Each survey boat has two battery packs on its foredeck, one either side of the centreline. This part locates a pack sideways; a separate strap holds it down and endways. One design must serve both sides, 120 a year.

Datum: the deck surface under the pack's centre, x along the boat. The pack is 250 x 134 x 110 mm, 5.5 kg, with 5 mm edge radii. It rests on two foam pads, 30 mm wide, at x ±80 mm, which are squeezed to 3 mm. The strap's feet land at x ±141 mm, over M5 threads in the deck.

A deck screw with a 9.5 mm head stands up at x 15 mm, 16 mm outboard of the pack's centre. The boat's centreline is 76 mm inboard, and the deck's edge is at least 76 mm outboard. Allow 2 g sideways, 108 N, in damp air.

A shallow channel is enough, since the strap takes the other directions. I cut it from 1.5 mm 5052, bend up two lips and leave it bare.

The lips stand 135.4 mm apart inside, so the 134 mm pack has 0.7 mm of play on each side. They are 22 mm high and 200 mm long. If the whole 108 N pressed on a lip's top edge, the stress at its root would be 108 x 22 / 75 mm³ = 32 MPa, which the sheet bears easily.

The base is 302 mm long and runs out under the strap's feet. Two 5.5 mm holes at x ±141 mm let the same screws hold strap and tray.

Two 12 mm holes at x 15, y ±16 mm clear the deck screw's head. Only one is used on each side of the boat; having both makes a single part fit port and starboard.

The model, in CadQuery:

```python
"""Battery tray."""

import cadquery as cq

BEAM_SCREW_Y = 92
FORE_BEAM_X = -150
BATTERY, BATTERY_X, BATTERY_Y = (250, 134, 110), -165, 76
TRAY_T = 1.5
TRAY_LIP = 22
STRAP_SCREW = 141
BATTERY_PLAY = 0.7
CLEAR = {3: 3.4, 4: 4.5, 5: 5.5, 8: 9}

SCREW_RELIEFS = [(FORE_BEAM_X - BATTERY_X, s * (BEAM_SCREW_Y - BATTERY_Y)) for s in (-1, 1)]

half, end = BATTERY[1] / 2 + BATTERY_PLAY - TRAY_T, STRAP_SCREW + 10

sheet = (
    cq.Workplane("XY")
    .rect(2 * end, 2 * half)
    .extrude(TRAY_T)
    .edges("|Z")
    .fillet(6)
    .faces(">Z")
    .workplane(origin=(0, 0, 0))
    .pushPoints([(s * STRAP_SCREW, 0) for s in (-1, 1)])
    .hole(CLEAR[5])
    .faces(">Z")
    .workplane(origin=(0, 0, 0))
    .pushPoints(SCREW_RELIEFS)
    .hole(12)
)

flange = (
    cq.Workplane("YZ", origin=(-100, 0, 0))
    .moveTo(half - TRAY_T, 0)
    .lineTo(half, 0)
    .tangentArcPoint((half + 2 * TRAY_T, 2 * TRAY_T), relative=False)
    .lineTo(half + 2 * TRAY_T, TRAY_LIP)
    .lineTo(half + TRAY_T, TRAY_LIP)
    .lineTo(half + TRAY_T, 2 * TRAY_T)
    .tangentArcPoint((half, TRAY_T), relative=False)
    .lineTo(half - TRAY_T, TRAY_T)
    .close()
    .extrude(200)
)

result = sheet.union(flange).union(flange.mirror("XZ"))
```
